Under the shaken tube block of a bead mill, this tray catches what leaks from cracked tubes, up to 48 x 2 mL, and a user lifts it out by hand to wipe it with 70% ethanol. It hangs in a deck opening of 208 x 160 mm with 26 mm corner radii; depths count from the deck's top. The chamber floor is at 68.5 mm, with screw heads 2.7 mm high. In the middle a 63 mm round platform moves up and down, and the tray must lift over it; the tube block above comes down to 25 mm. Round the platform's bellows stands a soft sealing lip, 101 mm across at a depth of 59 mm. The lid presses a gasket, 222 x 174 mm outside and 6 mm wide, onto the tray's edge, and has a pocket 46 mm wide at each end, 116 to 128 mm from the centre. 300 a year.

At 300 a year, a thermoforming tool pays off sooner than an injection mould. PP stands up to ethanol. A 3 mm sheet is drawn over a raised tool to a wall of about 1.5 mm, with 3° draft and 8 mm rounds at the floor, which also make it easy to wipe.

The platform needs a hole, so the floor rises round it in a hump. The 74 mm hole clears the platform by 5.5 mm all round, and its edge is 17 mm above the floor. A full spill of 96 mL over about 19,000 mm² stands less than 6 mm deep. The hump's steep flank measures 100.2 mm inside at the height of the lip, so it squeezes the lip by 0.4 mm per side and closes that gap.

The flat rim, 226 x 178 mm, carries the tray and gives the gasket its seat. Beyond the gasket, two 40 mm wide ears turn up by about 8 mm into the lid's pockets, where fingers can get under them. The underside stays 0.8 mm above the screw heads.

The lip's squeeze and this last gap hold for an even wall of 1.5 mm, as both lie on the sheet's free side, not on the side that touches the tool. With a flank of 1.1 mm the squeeze is gone, and a floor 0.8 mm thicker than the rim touches the screw heads; a raised tool tends to leave the floor thickest. So the sheet must be blown into a bubble before it is drawn, to even it out, and the drawing must ask for a flank of 1.3 to 2 mm and a floor at most 0.5 mm thicker than the rim.

The part in build123d (millimetres):

```python
"""Tray, upside down, as it is formed: in use z points down from the rim's top, and the deck's top is at z = 1.5."""

from math import copysign
from build123d import *

T = 1.5
LID_H = 102
BOWL = (200, 152, 22)
DRAFT = 3
RIM, TRAY_DEPTH, TRAY_HOLE = (226, 178, 35), 65, 74
TRAY_EAR, EAR_TIP, EAR_W = 114, 125, 40  # turned up from the rim
TRAY_HUMP = [(66, 0), (52.5, 0, 2), (50.5, -10, 4), (35, -18), (0, -18)]  # keeps spills in, and seals on the lip round the bellows
SUB = Mode.SUBTRACT
Z = Vector(0, 0, 1)


def rounded(*corners):
    """A polygon from corners (x, y) or (x, y, radius)."""
    with BuildSketch() as s:
        Polygon(*[c[:2] for c in corners], align=None)
        for x, y, r in sorted((c for c in corners if c[2:]), key=lambda c: c[2]):
            fillet(s.vertices().sort_by_distance((x, y))[0], r)
    return s.sketch


def inset(line, t=T):
    """A line of corners, moved t to its right."""
    points = [Vector(c[:2]) for c in line]
    ways = [(b - a).normalized() for a, b in zip(points, points[1:])]
    moved = []
    for p, c, a, b in zip(points, line, ways[:1] + ways, ways + ways[-1:]):
        q = p + (a + b).cross(Z) * t / (1 + a.dot(b))
        moved.append((q.X, q.Y, *[r + t * copysign(1, a.cross(b).Z) for r in c[2:]]))
    return moved


def holes(places, d, plane=Plane.XY, depth=400):
    """Cuts holes into the current part, to both sides of the plane."""
    with Locations(*[plane.location * Pos(p) for p in places]):
        Cylinder(d / 2, 2 * depth, mode=SUB)


def turned(*corners):
    """A round piece about z, from the corners (radius, z) of its half section."""
    with BuildPart() as p:
        with BuildSketch(Plane.XZ):
            add(rounded(*corners))
        revolve(axis=Axis.Z)
    return p.part


def forming_tool(top, plate, t):
    """A plug on a plate, grown by t. top: the plug's upper line, front to back; plate: the plate's, left to right."""
    long, wide, r = BOWL
    top, plate = inset(top, -t), inset(plate, -t)
    with BuildPart() as p:
        with BuildSketch(Plane.XY.offset(t)):
            RectangleRounded(long + 2 * t, wide + 2 * t, r + t)
        extrude(amount=LID_H, taper=DRAFT)
        with BuildSketch(Plane.YZ):
            add(rounded(*top, (top[-1][0], 0), (top[0][0], 0)))
        extrude(amount=long, both=True, mode=Mode.INTERSECT)
        edges = [e for f in p.faces() if f.normal_at().Z > 0.5 for e in f.edges()]
        fillet([e for e in edges if edges.count(e) == 1], 8 + t)
        with BuildSketch(Plane.XZ):
            add(rounded(*plate, (plate[-1][0], -20), (plate[0][0], -20)))
        extrude(amount=wide / 2 + 30, both=True)
        fillet([w for f in p.faces() for w in f.inner_wires()][0].edges(), 3 - t)
    return p.part


def tray_tool(t=0):
    ears = [(-TRAY_EAR - 17, -12), (-TRAY_EAR, 0, 4), (TRAY_EAR, 0, 4), (TRAY_EAR + 17, -12)]
    with BuildPart() as p:
        add(forming_tool([(-BOWL[1], TRAY_DEPTH), (BOWL[1], TRAY_DEPTH)], ears, t))
        with Locations((0, 0, TRAY_DEPTH)):
            add(turned(*inset(TRAY_HUMP, t), (0, 5), (TRAY_HUMP[0][0], 5)), mode=SUB)
    return p.part


def tray_outline():
    with BuildSketch() as s:
        RectangleRounded(*RIM)
        RectangleRounded(2 * EAR_TIP, EAR_W, 4)
        fillet(s.vertices().filter_by(lambda v: abs(abs(v.X) - RIM[0] / 2) + abs(abs(v.Y) - EAR_W / 2) < 0.01), 7)
    return s.sketch


def formed(tool, outline):
    """A sheet that is drawn down over a tool and trimmed."""
    with BuildPart() as p:
        add(tool(T))
        add(tool(), mode=SUB)
        extrude(outline, amount=LID_H, both=True, mode=Mode.INTERSECT)
    return p.part


with BuildPart() as p:
    add(formed(tray_tool, tray_outline()))
    holes([(0, 0)], TRAY_HOLE)

result = p.part
```
